Two parallel rails under a camera drone carry the camera mount in front and the battery tray behind. Design one; we need 6,000 a year.

Everything grips the rail through rubber grommets made for 10 mm round stock. Measured from the hub, forward negative, the fixed supports are at -50 and +50 mm. The camera mount's two grommets are at -133 and -77 mm, the tray's at +17 and +97 mm. Each grommet is 9 mm long.

The tray has to slide at least 10 mm back for service. Push-on end caps each cover 8 mm, and the front one is the stop for the camera mount.

The worst load is a 30 N knock on the camera, 130 mm ahead of the hub; the camera sits nearer to one rail, which takes 24 N of it. Every gram costs flight time, and we have nobody who works in carbon fibre. Use is outdoors in dry weather.

With carbon ruled out and the outside set at 10 mm, stock 6061-T6 tube is the light choice. It is sawn to length and anodised.

A 1 mm wall is enough. The knock acts 80 mm ahead of the front support: 24 N × 80 mm over a section modulus of 58 mm³ is 33 MPa. Even if one rail took it all, that would be 41 MPa. The tube weighs about 21 g, where a solid rod would weigh 58 g.

The length is 275 mm. The front end lies at -145.5 mm, so that the cap meets the first grommet's face at -137.5 mm. The rear end is then at +129.5 mm, which gives the tray 20 mm to slide before it meets the cap.

The outer edges have a 0.5 mm chamfer, because the tube is pushed through tight rubber and a sharp edge would cut it.

CAD program (CadQuery, mm):

```python
"""Rail. z = 0 is its front end, 145.5 mm ahead of the hub, and z runs to the rear."""

import cadquery as cq

GEAR_TUBE_D, GEAR_TUBE_WALL, TUBE_CHAMFER = 10, 1, 0.5
RAIL_L = 275


def tube(outside, bore, length):
    return cq.Workplane("XY").circle(outside / 2).circle(bore / 2).extrude(length)


length = RAIL_L

result = (
    tube(GEAR_TUBE_D, GEAR_TUBE_D - 2 * GEAR_TUBE_WALL, length)
    .edges("%CIRCLE")
    .edges(cq.selectors.RadiusNthSelector(-1))
    .chamfer(TUBE_CHAMFER)
)
```
